- Keeps hands and sleeves away from belts and shafts under a conveyor lane, on its long side.
- Spans two legs, each 60 mm wide, whose centrelines are 350 mm apart.
- Each leg has M4 threads 20 mm inside its centreline, at 35, 110 and 185 mm above the deck.
- The deck is below. The lane plate's underside is 207 mm above it, and the plate overhangs the legs by 1.5 mm. The sheet should not stand out past it.
- The next cover shares each leg, so neither may cross the centreline.
- Clean room, wiped often; taken off for belt service.
- 24 a year.

A flat sheet is enough, because the legs support both ends and only a wiping hand presses on it. A firm push of 50 N in the middle bends it about 3 mm, at some 50 MPa, and it springs back. Stainless 304 stands frequent wiping without paint that could chip. At 1.5 mm it ends flush with the lane plate above.

The cover is 334 mm long and 205 mm high. It stops 8 mm short of each leg's centreline, so two neighbours leave a 16 mm seam with the leg behind it. Above and below it has 1 mm of air, so it can be drawn off without scraping the deck or lane plate.

Six 4.5 mm holes match the M4 threads, with their centres 12 mm from the ends. Three screws at each end hold the thin sheet flat against its leg. Outline, 1 mm corner radii and holes come from one laser cut; there is no bend to set. But the laser leaves sharp edges, and a wiping hand crosses them at every seam. So the sheet is deburred after the cut: all edges, those of the holes too, have a 0.3 mm break on both faces.

The model, in build123d:

```python
"""Short lane cover, lying flat: x runs from the first leg's centreline, and y is the height above the deck."""

from build123d import *

CUT = Mode.SUBTRACT
CLEARANCE = {3: 3.4, 4: 4.5, 5: 5.5, 6: 6.6, 8: 9}
EDGE_BREAK = 0.3
WAIST_Z = 800
DECK_T = 15
DECK_Z = WAIST_Z + DECK_T
SHEET = 1.5
LANE_Z = 1032
LANE_T = 10
LANE_LEGS = (102, 452, 802, 1302, 1802)
LEG_COLUMN = 20
LEG_ROWS = (35, 110, 185)
LANE_LEG_H = LANE_Z - LANE_T - DECK_Z
SEAM = 8


def span(size):
    """A size is centred; a pair runs from its first value to its second."""
    return sorted(size) if isinstance(size, tuple) else (-size / 2, size / 2)


def field(x, y, mode=Mode.ADD, radius=0):
    (x0, x1), (y0, y1) = span(x), span(y)
    with Locations(((x0 + x1) / 2, (y0 + y1) / 2)):
        if radius:
            RectangleRounded(x1 - x0, y1 - y0, radius, mode=mode)
        else:
            Rectangle(x1 - x0, y1 - y0, mode=mode)


def cut_edges(sheet, t):
    """The edges where the rim of a flat sheet meets its two sides."""
    across = lambda edge: abs(edge.length - t) < 0.001
    return [edge for face in sheet.faces() if any(map(across, face.edges())) for edge in face.edges() if not across(edge)]


def cover(first, last, height, windows=()):
    """A flat cover from one leg to the next, with a seam on each."""
    with BuildPart() as part:
        with BuildSketch():
            field((SEAM, last - first - SEAM), (1, height - 1), radius=1)
            with Locations(*[(x, z) for x in (LEG_COLUMN, last - first - LEG_COLUMN) for z in LEG_ROWS]):
                Circle(CLEARANCE[4] / 2, mode=CUT)
            for (x, z), size in windows:
                with Locations((x - first, z - DECK_Z)):
                    Rectangle(*size, mode=CUT)
        extrude(amount=SHEET)
    return part.part


with BuildPart() as part:
    add(cover(*LANE_LEGS[:2], LANE_LEG_H))
    chamfer(cut_edges(part, SHEET), EDGE_BREAK)  # for the wiping hand

result = part.part
```
